- Carries the navigation lidar of a driverless stacker above its mast.
- Datum: the front face and top edge of a steel cross plate on the fixed mast, 120 mm high and 12 mm thick.
- The plate has four M8 threads, 35 mm either side of centre, 25 and 95 mm below its top edge.
- The lidar weighs 2.4 kg and is 115 mm in diameter. It stands on four M6 screws on an 80 mm circle, at 45° to the truck's axis; its centre is to be 71 mm in front of the plate.
- Its window lies 96 to 145 mm above its base and must look over the lowered mast, whose top is 135 mm above the plate's edge.
- The base must stay level within 0.1° under the lidar's weight.
- Indoors; 200 a year.

A light instrument has to stand level on a vertical plate. One bent strip does that: an upright leg on the plate and a shelf on top, laser-cut from 5 mm mild steel and bent once. A welded post would add parts and could pull out of square.

The shelf's top is 90 mm above the plate's edge. The window then starts at 186 mm, 51 mm over the lowered mast.

The strip is 110 mm wide, nearly the lidar's own width. The lidar's 23.5 N acts 66 mm from the leg, a moment of 1,550 N mm. Over the 112 mm of leg above the upper screws and the shelf, the tilt is 1,550 x (112 + 33) / (210,000 x 1,146) = 0.0009 rad, or 0.05°.

That is the sag alone. A press brake holds the bend only to about 0.5°, so the strip as bent can miss the 0.1°. The fitter must level the lidar on its shelf with shim washers at its four screws: they stand 57 mm apart, so 0.1 mm turns it by 0.1°, and 0.5 mm makes up for the bend.

Four 9 mm holes take the M8 screws and four 6.6 mm holes the lidar's. Their play lets the fitter square the lidar to the truck before tightening.

CAD program (CadQuery, mm):

```python
"""Lidar post, drawn where it stands on the truck: z is up from the floor, the cross plate's front face lies at x = 456 and its top edge at z = 2240, and the shelf reaches toward -x."""

import cadquery as cq

CLEAR = {3: 3.4, 4: 4.5, 5: 5.5, 6: 6.6, 8: 9, 10: 11, 12: 13.5, 16: 17.5}  # ISO 273 clearance holes

REAR_X, REAR_T = 458, 10  # their sum is the x of the cross plate's back
OUTER_TOP = 2240
RAIL_X = REAR_X + REAR_T
TOP_BRIDGE_Z = (OUTER_TOP - 120, OUTER_TOP)
LIDAR_MOUNT = [(y, z) for y in (-35, 35) for z in (OUTER_TOP - 95, OUTER_TOP - 25)]
LIDAR_Z, LIDAR_X, LIDAR_T = OUTER_TOP + 90, 385, 5

BEND = 5  # inside radius
FRONT_X = RAIL_X - 12

post = (
    cq.Workplane("XZ")
    .moveTo(FRONT_X, TOP_BRIDGE_Z[0] + 5)
    .lineTo(FRONT_X, LIDAR_Z - BEND - LIDAR_T)
    .tangentArcPoint((-BEND - LIDAR_T, BEND + LIDAR_T))
    .lineTo(LIDAR_X - 55, LIDAR_Z)
    .lineTo(LIDAR_X - 55, LIDAR_Z - LIDAR_T)
    .lineTo(FRONT_X - LIDAR_T - BEND, LIDAR_Z - LIDAR_T)
    .tangentArcPoint((BEND, -BEND))
    .lineTo(FRONT_X - LIDAR_T, TOP_BRIDGE_Z[0] + 5)
    .close()
    .extrude(55, both=True)
)

mount_holes = (
    cq.Workplane("YZ")
    .workplane(offset=440)
    .pushPoints(LIDAR_MOUNT)
    .circle(CLEAR[8] / 2)
    .extrude(20)
)

lidar_holes = (
    cq.Workplane("XY", origin=(LIDAR_X, 0, LIDAR_Z - LIDAR_T))
    .polarArray(40, 45, 360, 4)
    .circle(CLEAR[6] / 2)
    .extrude(LIDAR_T)
)

result = post.cut(mount_holes).cut(lidar_holes)
```
